A technician shuts, opens and pulls out a server's drive tray by this lever. Datum: its upright 4 mm pin; x rearward, y left, lever shut.

- It turns between bosses 17.7 mm apart, from 0.4° past shut to 35° open.
- Hand: 30 N, either way, 79 mm left of the pin.
- Steel cam: a U 9.6 mm high of 1.2 mm sheet, on the same pin, web 8 mm to the left. It must turn with the lever and passes on 200 N, 11.7 mm to the right.
- Torsion spring round the pin: coil 6.5 mm across, 7 mm high.
- Open stop: a rib with its face at y 3.8, from x 3.3 rearward. Shut stop: a rib at x −3.6, y 58.
- Catch: 7 mm high, rear face at x −4.15, nose at y 78.2; it yields sideways to a ramp.
- Room: 22 mm high, 13.5 mm in front of the pin, 12.5 mm to its right while turning.
- At least 600 mm² open to air; flame class V-0; 200,000 a year.

The air passage, the cam's seat and the ramp for the catch all point to a moulding, in PC-ABS V0. The bowed front has three rows of slanted vents, about 690 mm² in all, cored along the mould's pull. Behind it the lever is hollow.

Two ears 3 mm thick turn on the pin and span 17.4 mm, which leaves 0.3 mm of end float. Between them, a hollow with a slanted floor keys the cam: the floor bears on one side of the pin when the lever shuts and on the other when it opens. A fork holds the spring's coil on the pin's axis.

The tongue at the far end is ramped on its rear side and pointed, so it can't come to rest on the catch.

Opened, the tail lies flat on the rib. It blends into the ears with R6, because 30 N at the end gives an estimated 54 MPa there. That is little margin, and it must be tested.

CAD program (FreeCAD, mm):

```python
"""Lever, shut, in the tray's place: the pin's axis is at x 2.5, y -43, and z runs up from the tray's underside."""

from math import cos, radians, sin, sqrt, tan

import FreeCAD as App
import Part
from FreeCAD import Vector


def about(middle, size):
    return middle - size / 2, middle + size / 2


def turned(point, centre, angle):
    x, y, a = point[0] - centre[0], point[1] - centre[1], radians(angle)
    return centre[0] + x * cos(a) - y * sin(a), centre[1] + x * sin(a) + y * cos(a)


height = 27
mid = height / 2
taper, wall, play = 0.5, 1.6, 0.25
pin_d = 4
pin_bore = pin_d + 0.2
pivot = (2.5, -43)
hub_h = 17.4
lever_swing = 35
face_front, face_y, face_r = -11, -7.5, 215
lever_h, heel_end = 20.4, (-4.9, -52.3)
lever_rear, ear_x, ear_t = -1.5, -4.3, 3
tip_y, tip_hollow = 36.5, 2
grille_y, grille_depth = (-33.1, 31.5), 3
cell_w, cell_h, cell_r, cell_lean, cell_pitch, row_pitch, first_cell = 5, 4.6, 0.5, 27, 6.4, 6.1, 31.2
cell_rows = {1: range(10), 0: range(11), -1: range(1, 11)}
label_y, label_z, label_depth = (-49.5, -35), about(mid, 13.5), 0.5
cheek_x, cheek_y, nest_y = (-5.5, 4), (-51, -49.6), -38
cam_seat = [(-7.2, -35), (-4.2, -53)]
stop_y, stop_t = -38, 2.4  # the rib of the bezel on which the tail lies flat when the lever is open
tail = [turned((x, stop_y - stop_t / 2), pivot, -lever_swing) for x in (15.5, 2)]
tail_r = 6  # blends the tail into the ears, beside the pivot bore
tongue_l, tongue_tip, tongue_h, point_r = 2.1, 36.9, 7, 0.2  # tongue and catch end in points, on which they can't rest
lever_back = [(ear_x, -52.4), (-3, -51), (9, -49), (tail[0][0], -48.7, 0.6), tail[0], (*tail[1], tail_r), (4, -20), (lever_rear, 15), (lever_rear, tip_y + 1)]
cam_sheet = 1.21
cam_h = 9.6
wire = 0.9
wind_r = 2.8
bezel_y = 54.3
side_x = 12
bezel_back = 20.5


def upright(points):
    """An outline in plan, through the tray's whole height. Its corners may have a radius as third number."""
    outline = Part.makePolygon([Vector(p[0], p[1], 0) for p in [*points, points[0]]])
    body = Part.Face(outline).extrude(Vector(0, 0, height))
    for x, y, radius in (p for p in points if len(p) == 3):
        corner = Vector(x, y, mid)
        edge = min(body.Edges, key=lambda e: e.CenterOfMass.distanceToPoint(corner))
        body = body.makeFillet(radius, [edge])
    return body


def drafted(x, y, z, angle=taper):
    """A drafted block that stands on the rectangle y, z at x[0] and ends at x[1].

    It narrows, or widens if the angle is negative.
    """
    inset = (x[1] - x[0]) * tan(radians(angle))
    block = Part.makeWedge(
        z[0], x[0], y[0], y[0] + inset, z[0] + inset,
        z[1], x[1], y[1], y[1] - inset, z[1] - inset,
    )
    return block.rotated(Vector(0, 0, 0), Vector(1, 1, 1), -120)  # a wedge tapers along y: turn y to x, z to y, x to z


def on_face(y):
    return face_front + face_r - sqrt(face_r**2 - (y - face_y) ** 2), y


def behind_face(depth):
    """All that lies more than depth behind the lever's bowed face."""
    return Part.makeCylinder(face_r, height, Vector(face_front + face_r + depth, face_y, 0))


def lever_body():
    """The lever's outside, before it is cored out from behind."""
    top, bottom, heel = Vector(*on_face(lever_back[-1][1])), Vector(*on_face(label_y[0])), Vector(*heel_end)
    face = Part.Arc(top, Vector(*on_face(face_y)), bottom).toShape()

    # the heel's arc is tangent to the face, so its centre is on the face's radius
    inward = (Vector(face_front + face_r, face_y, 0) - bottom).normalize()
    chord = heel - bottom
    heel_r = chord.Length**2 / (2 * inward.dot(chord))
    centre = bottom + inward * heel_r
    halfway = centre + (bottom + chord * 0.5 - centre).normalize() * heel_r
    heel_arc = Part.Arc(bottom, halfway, heel).toShape()

    back = Part.makePolygon([heel, Vector(*lever_back[0]), Vector(*lever_back[-1]), top])
    outline = Part.Wire([face, heel_arc, *back.Edges])
    body = Part.Face(outline).extrude(Vector(0, 0, height))
    body = body.fuse(upright([*lever_back, (lever_back[0][0], tip_y)]))
    body = body.common(drafted((face_front, bezel_back), (-bezel_y, bezel_y), about(mid, lever_h), -taper))

    # hollow tip
    length = bezel_back - face_front
    tip_r = ((lever_h / 2) ** 2 + tip_hollow**2) / (2 * tip_hollow)
    tip = Part.makeCone(
        tip_r,
        tip_r - length * tan(radians(taper)),
        length,
        Vector(face_front, tip_y - tip_hollow + tip_r, mid),
        Vector(1, 0, 0),
    )
    body = body.cut(tip)

    # recess for a label
    label = Part.makeBox(
        -face_front, label_y[1] - label_y[0], label_z[1] - label_z[0], Vector(face_front, label_y[0], label_z[0])
    )
    return body.cut(label.cut(behind_face(label_depth)))


inside, neck = about(mid, lever_h - 2 * wall), (tip_y - tip_hollow - wall, tip_y - tip_hollow)
lever = lever_body()

# hollow behind the grille
lever = lever.cut(
    drafted((face_front, bezel_back), (cam_seat[0][1] + wall, neck[0]), inside, -taper).common(behind_face(grille_depth))
)

# hollow that keys the cam
lever = lever.cut(
    drafted((cam_seat[0][0], bezel_back), (-bezel_y, cam_seat[0][1]), about(mid, hub_h - 2 * ear_t), -taper).common(
        upright([(cam_seat[0][0], 0), *cam_seat, (bezel_back, -bezel_y), (bezel_back, 0)])
    )
)

for z in ((0, mid - hub_h / 2), (mid + hub_h / 2, height)):  # the ears are set in, between the bezel's bosses
    lever = lever.cut(drafted((ear_x, bezel_back), (-bezel_y, cam_seat[0][1]), z, -taper))

# grille, its cells drawn around the centres of their corners
grille_x = (face_front - 1, -1)
lean = tan(radians(cell_lean))
grow = (grille_x[1] - grille_x[0]) * tan(radians(taper))
core_w, core_h = cell_w - 2 * cell_r / cos(radians(cell_lean)), cell_h - 2 * cell_r
core = [((a * core_w - b * core_h * lean) / 2, b * core_h / 2) for b, a in ((-1, -1), (1, -1), (1, 1), (-1, 1), (-1, -1))]
sections = [
    Part.makePolygon([Vector(x, y, z) for y, z in core]).makeOffset2D(radius).Wires[0]
    for x, radius in ((grille_x[0], cell_r), (grille_x[1], cell_r + grow))
]
cell = Part.makeLoft(sections, True, True)
cells = [
    cell.translated(Vector(0, first_cell - k * cell_pitch - row * row_pitch * lean, mid + row * row_pitch))
    for row in cell_rows
    for k in cell_rows[row]
]
grille = Part.makeCompound(cells).common(drafted(grille_x, grille_y, about(mid, lever_h), -taper))
lever = lever.cut(grille)

lever = lever.fuse(drafted(cheek_x, cheek_y, about(mid, cam_h - 2 * cam_sheet - 2 * play)))  # stands between the cam's prongs

# a fork between the spring's legs holds its coil on the pin's axis
(x, y), r = pivot, wind_r + wire / 2 + 0.15
fork = (
    drafted((cam_seat[0][0], cheek_x[1]), (cheek_y[1] - 0.5, nest_y), about(mid, wall))
    .cut(upright([(x - r, y - r, r - 0.1), (side_x, y - r - 0.2), (side_x, y + r + 0.2), (x - r, y + r, r - 0.1)]))
    .common(behind_face(wall))
)
lever = lever.fuse(fork)

# the tongue, with a ramp that pushes the catch aside
end = lever_rear + tongue_l
tongue = drafted((lever_rear, end), (neck[0], tongue_tip), about(mid, tongue_h)).common(
    upright([(lever_rear, neck[0]), (end, neck[0]), (end, neck[1]), (lever_rear, tongue_tip, point_r)])
)
lever = lever.fuse(tongue)

lever = lever.cut(Part.makeCylinder(pin_bore / 2, height, Vector(*pivot)))

result = lever.removeSplitter()
Part.show(result)
```
